- Upper half of a propeller hub with two folding blades, on a spraying drone.
- Datum: the rotor's axis, on the hub's top face.
- Hub: 72 × 30 mm with round ends; four M3 screws on 12 × 20 mm clamp everything to the motor.
- Blades swing on 6 mm shoulder screws, 24 mm to either side, between hub and this part.
- A rubber washer on each blade, 2 mm thick, must be squeezed to 1.5 mm.
- At 4,400 rpm each blade pulls outward with about 2.3 kN, of which this part takes about 1.0 kN.
- Must not upset the balance. Spray and dust.
- 1,200 a year.

Each shoulder screw would be a cantilever if only the hub held it. This plate holds the upper end, so the blade's pull is shared between two supports.

A flat plate is enough. I laser-cut it from 3 mm 6061-T6, then drill and ream the two 6 mm holes, because a laser-cut edge is too rough and tapered for a fit that sets the balance. Tumbling takes off burrs, and anodising protects it.

At 1.0 kN a screw bears on 6 × 3 mm, which is 56 MPa. The narrowest section, across the 8 mm centre hole, keeps 22 × 3 = 66 mm² and carries 15 MPa. Beyond each screw hole 9 mm of plate remain.

The outline repeats the hub's 72 × 30 mm, symmetrical about the axis, so the plate adds no imbalance of its own. Being flat, it presses both rubber washers equally.

The part in CadQuery (millimetres):

```python
"""Hub plate."""

import cadquery as cq

PIN_D = 6
PROP_SCREWS = (12, 20)
PILOT_D = 8
PIVOT_R = 24
HUB_L = 72
HUB_W = 30
HUB_PLATE_T = 3
CLEAR = {3: 3.4, 4: 4.5, 5: 5.5}

plate = (
    cq.Workplane("XY")
    .slot2D(HUB_L, HUB_W)
    .extrude(HUB_PLATE_T)
)
plate = (
    plate.cut(
        cq.Workplane("XY")
        .rarray(*PROP_SCREWS, 2, 2)
        .circle(CLEAR[3] / 2)
        .extrude(HUB_PLATE_T)
    )
    .cut(
        cq.Workplane("XY")
        .pushPoints([(-PIVOT_R, 0), (PIVOT_R, 0)])
        .circle(PIN_D / 2)  # H7
        .extrude(HUB_PLATE_T)
    )
    .cut(cq.Workplane("XY").circle(PILOT_D / 2).extrude(HUB_PLATE_T))
)

result = plate
```
